A driverless pallet stacker has a load wheel at the front of each of its two legs, and this piece carries the force from the wheel's side plate across to the leg, which lies further out. With x to the rear from the axle, y outward from the truck's centreline and z up from the floor, the side plate is 25.4 mm thick at y 341.6 to 367, stands from z 50 to 215 and ends at x = 110; the leg is a 150 x 65 mm steel channel at y 385 to 450 and z 50 to 200, sawn to meet the piece's rear; a fender rests on top at z = 215 and a guard closes the outside at y = 454. The axle pushes up with 15.4 kN at x = 0, indoors, and 600 pieces are needed a year.

The side plate ends inboard of the channel, so the wheel's bending moment has to step sideways through this piece. At x = 110 the moment is 15.4 kN x 110 mm = 1.7 kN m. Over the joint's height that is a couple of about 15.4 kN, pushing at the top and pulling at the bottom.

From the side plate's middle to the channel's edge is 31 mm. Half the height of a 25.4 mm plate takes that bending at about 53 MPa. A 12.7 mm plate would see four times as much, about 213 MPa, right beside welds that are loaded afresh with every pallet. So I use 25.4 mm S355, which welds to both neighbours.

The outline is a plain rectangle, 112.4 wide and 165 high. It reaches from the side plate's inner face to the guard and from the leg's underside to the fender, so every neighbour has a full edge to weld to. It is profile cut, with no holes and no machining.

The part in build123d (millimetres):

```python
"""Leg end, drawn flat: x runs outward from the side plate's inner face, y is the height above the floor, and z runs to the rear from the side plate's end."""

from build123d import *

T25 = 25.4
Z = Vector(0, 0, 1)
LEG_LOW = 50
WHEEL_Y = 367
FENDER_Z = 215
GUARD_Y = 454


def outline(*corners):
    """A closed outline; a corner's third number rounds it."""
    with BuildSketch() as sketch:
        Polygon(*[c[:2] for c in corners], align=None)
        for x, y, *radius in corners:
            if radius and radius[0]:
                fillet(sketch.vertices().sort_by_distance((x, y, 0))[0], radius[0])
    return sketch.sketch


def oblong(x0, x1, y0, y1, r=0):
    return outline((x0, y0, r), (x1, y0, r), (x1, y1, r), (x0, y1, r))


def plate(sketch, t):
    extrude(sketch, t, dir=Z)


with BuildPart() as part:
    plate(oblong(0, GUARD_Y - WHEEL_Y + T25, LEG_LOW, FENDER_Z), T25)

result = part.part
```
